One steering drive turns the front and the rear wheel of a robot's side, equally and in opposite directions. The part on its output shaft drives both; 200 a year. Heights are from the reducer's face. The shaft has 20 diameter, a shoulder at 4, its end at 40 with an M6 thread, and a 6 × 6 key from 7 to 39. The front wheel carries a gear sector of module 2.5, with 68 teeth to the full circle, 12 wide, from 13 to 25, at 127.5 centres. The rear wheel carries a 32-tooth sprocket for 08B-1 chain, whose middle runs at 35.5. Torque at the shaft is 57 N m continuous and 110 N m peak, in both directions, over about three quarters of a turn. It runs in grease inside a closed shell.

The centres fix the gear: 2 × 127.5/2.5 − 68 = 34 teeth, a ratio of 2. Equal wheel angles then need a 16-tooth sprocket. A gear reverses and a chain doesn't, which gives the opposite directions. I make both in one piece, so they can't slip against each other and they share the whole key.

At 110 N m the teeth carry 110/0.0425 = 2.6 kN, about 230 MPa at the root, so quenched and tempered 42CrMo4 is enough without case hardening. The gear is 13 wide against 12, to allow for height errors.

The blank is turned, with a 32 mm hub from the shoulder to 0.5 mm past the shaft's end, so that a washer clamps it. The sprocket's tips, at 35 mm radius, lie inside the gear's root circle of 39.4 mm, so the hob passes clear. Six 16 mm holes take out 0.12 kg. The sprocket is milled and the keyway broached.

The part in build123d (millimetres):

```python
"""Pinion. z = 0 is the gear's underside, 12.5 above the reducer's face.

GEAR_Z, CHAIN_Z, REDUCER_Z, PINION_Z and PINION_TOP are heights above the ground, where the reducer's face lies at 431.
"""

import math
from build123d import *

GEAR_Z = 444
MODULE = 2.5
PINION_TEETH = 34
BACKLASH = 0.15
GEAR_W = 12
PINION_HOLE_D, PINION_HOLE_R = 16, 26
CHAIN_PITCH = 12.7
ROLLER_D = 8.51
SMALL_TEETH = 16
SMALL_TIP_D = 70
TOOTH_W = 7.2
TOOTH_SEAT_R = 4.35
TOOTH_CHAMFER = (5, 1.3)
CHAIN_Z = 466.5
REDUCER_Z = 431
SHAFT_D = 20
SHAFT_L = 40
SHAFT_SHOULDER = 4
KEY_W = 6
KEYWAY_TO = 12.8
PINION_HUB_D = 32
PINION_W = 13
PINION_Z, PINION_TOP = GEAR_Z - (PINION_W - GEAR_W) / 2, REDUCER_Z + SHAFT_L + 0.5


def polar(r, angle):
    return r * math.cos(math.radians(angle)), r * math.sin(math.radians(angle))


def circle_of(r, count, start=0):
    return [polar(r, start + 360 * k / count) for k in range(count)]


def lathe_section(*points):
    """Half the section of a round piece, as (radius, z)."""
    with BuildSketch(Plane.XZ) as section:
        Polygon(*points, align=None)
    return section.sketch


def toothed_outline(teeth):
    """A 20 degree involute wheel with a tooth on +x."""
    pitch_r = MODULE * teeth / 2
    base_r, tip_r, root_r = pitch_r * math.cos(math.radians(20)), pitch_r + MODULE, pitch_r - 1.25 * MODULE

    def involute(r):
        pressure = math.acos(min(base_r / r, 1))
        return math.degrees(math.tan(pressure) - pressure)

    def half_tooth(r):
        return math.degrees((math.pi * MODULE / 2 - BACKLASH / 2) / (2 * pitch_r)) + involute(pitch_r) - involute(r)

    flank = (root_r, pitch_r, tip_r)
    with BuildSketch() as tooth:
        with BuildLine():
            flanks = [ThreePointArc(*[polar(r, side * half_tooth(r)) for r in flank]) for side in (-1, 1)]
            Line(flanks[0] @ 1, flanks[1] @ 1)
            Polyline(flanks[0] @ 0, (root_r - MODULE, 0), flanks[1] @ 0)
        make_face()
    with BuildSketch() as wheel:
        Circle(root_r + 0.01)
        with PolarLocations(0, teeth):
            add(tooth.sketch)
    return wheel.sketch


def pitch_radius(teeth):
    return CHAIN_PITCH / 2 / math.sin(math.pi / teeth)


def tooth_gap(teeth, tip_d):
    """An ISO 606 gap on +x, half way between the narrowest and the widest form: the roller's seat and two flanks."""
    seat_angle, flank_r = 130 - 90 / teeth, round(ROLLER_D * (0.12 * (teeth + 2) + 0.008 * (teeth ** 2 + 180)) / 2)
    with BuildSketch() as gap:
        with BuildLine():
            seat = CenterArc((pitch_radius(teeth) + TOOTH_SEAT_R - ROLLER_D / 2, 0), TOOTH_SEAT_R, 180 - seat_angle / 2, seat_angle)
            flanks = [JernArc(seat @ end, (seat % end) * way, flank_r, -way * math.degrees(CHAIN_PITCH / 2 / flank_r)) for end, way in ((0, -1), (1, 1))]
            Polyline(flanks[0] @ 1, (tip_d / 2 + ROLLER_D, 0), flanks[1] @ 1)
        make_face()
    return gap.sketch


def sprocket_rim(tip_d, z):
    """The chamfered rim round the height z, as (radius, z) from below."""
    tip, half, (long, deep) = tip_d / 2, TOOTH_W / 2, TOOTH_CHAMFER
    return [(tip - long, z - half), (tip, z - half + deep), (tip, z + half - deep), (tip - long, z + half)]


def tooth_gaps(teeth, tip_d, z):
    gap = tooth_gap(teeth, tip_d)
    with BuildSketch(Plane.XY.offset(z)) as gaps:
        with PolarLocations(0, teeth):
            add(gap)
    return gaps.sketch


def keyed_bore():
    with BuildSketch() as bore:
        Circle(SHAFT_D / 2)
        Rectangle(KEYWAY_TO, KEY_W, align=(Align.MIN, Align.CENTER))
    return bore.sketch


def holes(places, diameter, z=0, depth=None):
    """Holes along z, to a depth from the face at z, or right through."""
    with Locations(*[(x, y, z) for x, y in places]):
        Hole(diameter / 2, depth)


PINION_HOLES = circle_of(PINION_HOLE_R, 6, 30)
PINION_BOTTOM, PINION_H = REDUCER_Z + SHAFT_SHOULDER - PINION_Z, PINION_TOP - PINION_Z
PINION_RIM = sprocket_rim(SMALL_TIP_D, CHAIN_Z - PINION_Z)

hub = PINION_HUB_D / 2
with BuildPart() as pinion:  # pinion and small sprocket in one piece, on the whole length of the key
    extrude(toothed_outline(PINION_TEETH), PINION_W)
    holes(PINION_HOLES, PINION_HOLE_D)
    revolve(lathe_section((0, PINION_BOTTOM), (hub, PINION_BOTTOM), (hub, PINION_RIM[0][1]), *PINION_RIM, (hub, PINION_RIM[-1][1]),
                          (hub, PINION_H), (0, PINION_H)), Axis.Z)
    extrude(tooth_gaps(SMALL_TEETH, SMALL_TIP_D, CHAIN_Z - PINION_Z), TOOTH_W / 2, both=True, mode=Mode.SUBTRACT)
    extrude(keyed_bore(), PINION_H, both=True, mode=Mode.SUBTRACT)

result = pinion.part
```
